In each blade grip of a helicopter rotor a thrust ball bearing (10 x 24 x 9) takes the blade's pull, 4.5 kN. Its outer washer stands still on a 10 mm shaft, with the ball track at about 17 mm diameter.

Measured outwards from that washer's back face, the next bearing begins at 3 mm. It is a radial one, 12 x 24 x 6. Its inner ring stands still, is about 15.8 mm across and sits on a sleeve of 10 mm bore that ends flush with it. Its outer ring turns to and fro with the grip.

That inner ring is too small to support the washer under its balls. Design what goes between, so that the washer stays flat and nothing touches the moving outer ring. The grip's bore round it is 24 mm at the narrowest. Quantity: 80 a year.

The washer needs support beyond its 17 mm ball track, yet the force has to leave through a ring under 16 mm across. So this is a stepped ring, 3 mm thick in all.

The face toward the washer is 20 mm across and covers the whole track. The disc is 2.5 mm thick. The last 0.5 mm is a land 15 mm across, which bears only on the standing inner ring and its sleeve. The disc thus stays 0.5 mm away from the moving outer ring, and 2 mm from the grip's bore.

The overhang from land to track is just 1 mm. Shear at the step is 4,500/(π × 15 × 2.5) = 38 MPa. Pressure on the land is 4,500/97 = 47 MPa. Both are low for 42CrMo4, and the steel's stiffness keeps the washer flat.

The bore is 10.1 mm, to slip over the shaft. The ring is turned and blackened.

CAD program (build123d, mm):

```python
"""Backing ring."""

from functools import cache
from build123d import *

SPINDLE_D = 10
BACKING_T = 3


def outline(*corners, mode=Mode.ADD):
    """A polygon in the open sketch; a third number rounds that corner."""
    with BuildSketch(mode=Mode.PRIVATE) as shape:
        area = sum(a[0] * b[1] - a[1] * b[0] for a, b in zip(corners, corners[1:] + corners[:1]))
        Polygon(*[c[:2] for c in (corners if area > 0 else corners[::-1])], align=None)
        for x, y, r in (c for c in corners if len(c) == 3):
            fillet(shape.vertices().sort_by_distance((x, y, 0))[0], r)
    add(shape.sketch, mode=mode)


def turned(*corners, mode=Mode.ADD):
    """Revolves (diameter, z) corners about Z; a third number chamfers that corner."""
    flat, points = [Vector(c[0] / 2, c[1]) for c in corners], []
    for k, corner in enumerate(corners):
        beside = (flat[k - 1], flat[(k + 1) % len(flat)])
        points += [flat[k] + (p - flat[k]).normalized() * corner[2] for p in beside] if len(corner) == 3 else [flat[k]]
    with BuildSketch(Plane.XZ, mode=Mode.PRIVATE) as profile:
        outline(*[(p.X, p.Y) for p in points])
    revolve(profile.sketch.faces(), Axis.Z, mode=mode)


@cache
def make_backing_ring():
    """Backs the whole ball track of the thrust bearing's shaft washer."""
    with BuildPart() as ring:
        turned((SPINDLE_D + 0.1, 0), (20, 0, 0.3), (20, BACKING_T - 0.5, 0.3), (15, BACKING_T - 0.5), (15, BACKING_T), (SPINDLE_D + 0.1, BACKING_T))
    return ring.part


result = make_backing_ring()
```
